At each end of a magnet rotor's core we want a ring that closes the magnets in and gives up metal when the rotor is balanced. Two per motor make 2,000 a year.
- The shaft's seat is 20.03 mm; the ring must hold on it by itself.
- It lies against the core's end face. The magnets reach out to a diameter of 47.94 mm and end 0.25 mm short of that face.
- A thin sleeve with a bore of 48.2 mm is bonded over the magnets, and reaches 2 mm past the core at each end. The ring must carry that end.
- Stationary end caps surround it with a free bore of 51 mm.
- It must not draw flux from the magnets' ends. Speed 3,800 rpm; up to about 120 C.

Steel here would short the magnets at their ends, so the ring is brass. C360 turns quickly from bar, drills cleanly for balancing, and is heavy, so a small hole counts: 4 mm across and 3 mm deep, measured to the tip of a 118-degree drill, takes out 0.235 g, which at a radius of 20 mm corrects 4.7 g mm. That leaves 1 mm of brass in front of the core; the drill must go no deeper, as its point alone is 1.2 mm long.

The ring is 4 mm wide. Half of that carries the sleeve's end, and the outer face stays open to the drill. Its outside is 47.94 mm, level with the magnets, so the sleeve slides over all of them with the same 0.13 mm of epoxy. The 20 mm bore is 0.03 mm tight on the shaft, with a small chamfer to start it. Both ends use the same ring.

CAD program (CadQuery, mm):

```python
"""Balance ring."""

import cadquery as cq

BOND = 0.06
EDGE = 0.5
CORE_D = 42
CORE_BORE = 20
MAGNET_T = 3
BALANCE_W = 4
ROTOR_D = CORE_D + 2 * MAGNET_T - BOND  # epoxy fills the gap to the sleeve

ring = (
    cq.Workplane("XY")
    .circle(ROTOR_D / 2)
    .extrude(BALANCE_W)
    .edges("%CIRCLE")
    .chamfer(EDGE)
    .faces(">Z")
    .workplane()
    .hole(CORE_BORE)
    .edges("%CIRCLE")
    .edges(cq.selectors.RadiusNthSelector(0))
    .chamfer(0.3)
)

result = ring
```
